This part keeps water and clippings out of a robotic mower where its cutter head passes through the floor. The head is a round cup of 34 mm radius, moving up and down in a floor opening of 55 mm radius. Take the cup's underside as datum: the flange fixed over the opening lies 21 mm above it at the highest cut and 62 at the lowest.

At the bottom there is a 1.5 mm gap between the cup and a guard, outside a pad of 26 mm radius, with a 0.4 mm bead at radius 30.5. At the top there is a like gap between floor and flange, with its bead at radius 56.8 and screw bosses from radius 59.7. A guide tube of 37 mm radius hangs 9 mm below the flange. Nothing turns. Expect hose jets, sun and frost; 20,000 a year.

The seal has to follow 41 mm of travel without pulling on its clamps. A folded wall does that by bending. I press it in EPDM, which stands weather and is soft enough to strip off the core, between two halves that part along the axis.

The wall is 1.5 mm throughout, so its flat lips fill both gaps and the 0.4 mm beads bite in by about a quarter. The folds swing between roughly 39 and 53 mm radius, clear of the guide tube inside and the opening outside. Along the folds the wall measures about 90 mm, so at 62 mm it is still slack. At 21 mm its six slopes stack to 9 mm of rubber and still have room. I mould it near mid travel, so it bends about equally both ways. Every fold is rounded, as a sharp crease would crack first.

The model, in build123d:

```python
"""Cutter bellows, at mid travel. z runs up from the ground, so the cup's underside, the brief's datum, lies at CUP_Z = 105.5."""

from build123d import *

CUT_LOW, CUT_HIGH = 61, 102
CUT_Z = (CUT_LOW + CUT_HIGH) / 2
CUP_Z = CUT_Z + 24
CUP_R = 34
DRUM_Z = 147
OPENING_R = 55
BELLOWS_T = 1.5


def folded_section(points, wall):
    """The section of a bellows: a wall with round folds."""
    middle = Wire.make_polygon(points, close=False)
    middle = middle.fillet_2d(0.8 * wall, [v for v in middle.vertices() if all((Vector(v) - Vector(*p)).length > 1e-6 for p in (points[0], points[-1]))])
    return Face(middle.offset_2d(wall / 2)).rotate(Axis.X, 90)


def cutter_bellows_line():
    foot, top = CUP_Z - BELLOWS_T / 2, DRUM_Z - BELLOWS_T / 2
    folds = [(OPENING_R - 1 if k % 2 else CUP_R + 4, foot + 3 + (top - foot - 3) * k / 6) for k in range(1, 6)]
    return [(CUP_R - 6, foot), (CUP_R + 2, foot), *folds, (CUP_R + 5, top - 1.5), (CUP_R + 8, top), (OPENING_R + 3.5, top)]


with BuildPart() as bellows:
    revolve(folded_section(cutter_bellows_line(), BELLOWS_T), Axis.Z)

result = bellows.part
```
